At each end of its travel a 1.8 t carriage is caught by a hydraulic shock absorber that rides on it. This piece holds the absorber on the carriage's top face, a 40 mm steel plate, and passes on its push of up to 25 kN. The absorber has a 64 mm body, a 48 mm button and an M20 stud, 30 mm long, and lies level. It must hit a fixed block whose face spans 10 to 90 mm above the carriage and is 120 mm wide. The beam overhead leaves 90 mm above the plate for everything, screw heads included. 60 a year.

The absorber's axis should be low, since height turns its push into tipping. At 38 mm above the plate its 64 mm body clears by 6 mm, and its button still lands wholly on the block.

A solid piece of S355 flat bar is enough: 50 mm along the push, 120 mm wide and 70 mm high. The M20 thread runs through all 50 mm, so the 30 mm stud is fully held. Two M16 screws pass down beside it, 80 mm apart. With their heads the height is 86 mm, 4 mm short of the beam.

Tipping is 25 kN × 38 mm over a 25 mm half-width, or 19 kN on each screw. A tightened M16 of class 12.9 clamps with about 130 kN, so the joint neither opens nor slips.

CAD program (FreeCAD, mm):

```python
"""Striker."""

import FreeCAD as App
import Part
from FreeCAD import Vector

CLEARANCE = {3: 3.4, 4: 4.5, 5: 5.5, 6: 6.6, 8: 9, 10: 11, 12: 13.5, 16: 17.5, 24: 26}
BUFFER_STUD = (20, 30)
BUFFER_Z = 38
STRIKER = (50, 120, 70)

BUFFER_TAP = Part.makeCylinder(BUFFER_STUD[0] / 2, STRIKER[0], Vector(-STRIKER[0] / 2, 0, BUFFER_Z), Vector(1, 0, 0))
STRIKER_HOLES = [Part.makeCylinder(CLEARANCE[16] / 2, STRIKER[2], Vector(0, y, 0)) for y in (-40, 40)]

part = Part.makeBox(*STRIKER, Vector(-STRIKER[0] / 2, -STRIKER[1] / 2, 0))
part = part.cut([*STRIKER_HOLES, BUFFER_TAP])

result = part
Part.show(result)
```
